Inside a servo's output shaft, this insert joins the output to the shaft of the position sensor. It must turn that shaft with no play, yet let it slide, so that a push on the output lands on the gear below the insert and not on the sensor. It also passes up to 51 N of side load to the shaft. From the mouth of the output's bore: the bore is 3.5 mm across and 4.8 deep, with a blind floor. The sensor shaft is a 1.3 mm round up to 2.7, then has two flats 1.0 mm apart up to 4.5. A fixed 1.0 mm pin enters the bore from one side at 3.45, midway between the planes of the flats, and ends 1.05 mm from the axis. Quantity is 60,000 a year.

Two jobs, two zones. The lower 2.9 mm is a round socket of 1.33 mm that takes the side load, at 51 / (1.3 x 2.5) = 16 MPa on average. Above it stand two free jaws, 1.9 mm long, that take the rotation.

The gap between the jaws narrows from 1.06 to 0.9 mm, so the flats spring the jaws about 0.07 mm apart near their tips. That removes the play, and I expect the shaft to slide at about 3 N. The jaws are 2.6 mm across and stand clear of the bore, so they can flex, and their ends back a push against its floor. The pin's tip stands in the same gap and clocks the insert.

Moulded PA6-GF30 gives the spring and slides on steel. The body is 3.46 mm across, with six ribs 0.3 mm wide standing to 3.6 mm. They crush in the bore, and hold the insert without closing its socket much.

The model, in build123d:

```python
"""Sensor coupling. Insert of the output. The sensor shaft slides in its round socket. Two free jaws lean in on the shaft's flats, which turn
without play and slide at about 3 N, so that no push reaches the wiper. Origin: the socket's mouth; the jaws straddle the x axis."""

from build123d import *

SENSOR_D = 1.3
SENSOR_PLAY = 0.03
COUPLING_D = 3.5
COUPLING_LONG = 4.8
COUPLING_PLAY, COUPLING_TIGHT, CRUSH_RIB = 0.04, 0.1, 0.3
SOCKET_DEEP, JAW_D, JAW_ROOT_GAP, JAW_TIP_GAP = 2.9, 2.6, 1.06, 0.9


def level(z, origin=0.0):
    """The level plane at height z, for a piece whose origin lies at height origin."""
    return Plane.XY.offset(z - origin)


outside, socket = (COUPLING_D - COUPLING_PLAY) / 2, (SENSOR_D + SENSOR_PLAY) / 2
with BuildPart() as coupling:
    with BuildSketch(Plane.XZ):
        Polygon((socket + 0.2, 0), (outside, 0), (outside, SOCKET_DEEP), (socket, SOCKET_DEEP), (socket, 0.2), align=None)
    revolve(axis=Axis.Z)
    # the jaws stand clear of the bore, with room for the gate's stub; their tips back a push against its floor
    with BuildSketch(level(SOCKET_DEEP)):
        Circle(JAW_D / 2)
    extrude(amount=COUPLING_LONG - SOCKET_DEEP)
    # six ribs crush in the output's reamed bore; they run up to the mould's parting
    with BuildSketch():
        with PolarLocations(outside, 6):
            Rectangle(CRUSH_RIB, CRUSH_RIB)
        Circle((COUPLING_D + COUPLING_TIGHT) / 2, mode=Mode.INTERSECT)
    extrude(amount=SOCKET_DEEP)
    # the gap between the jaws; the stop pin's tip stands in it and clocks the coupling
    with BuildSketch(Plane.YZ):
        side = [(JAW_ROOT_GAP / 2, SOCKET_DEEP), (JAW_TIP_GAP / 2, COUPLING_LONG)]
        Polygon(*side, *[(-y, z) for y, z in reversed(side)], align=None)
    extrude(amount=COUPLING_D, both=True, mode=Mode.SUBTRACT)

result = coupling.part
```
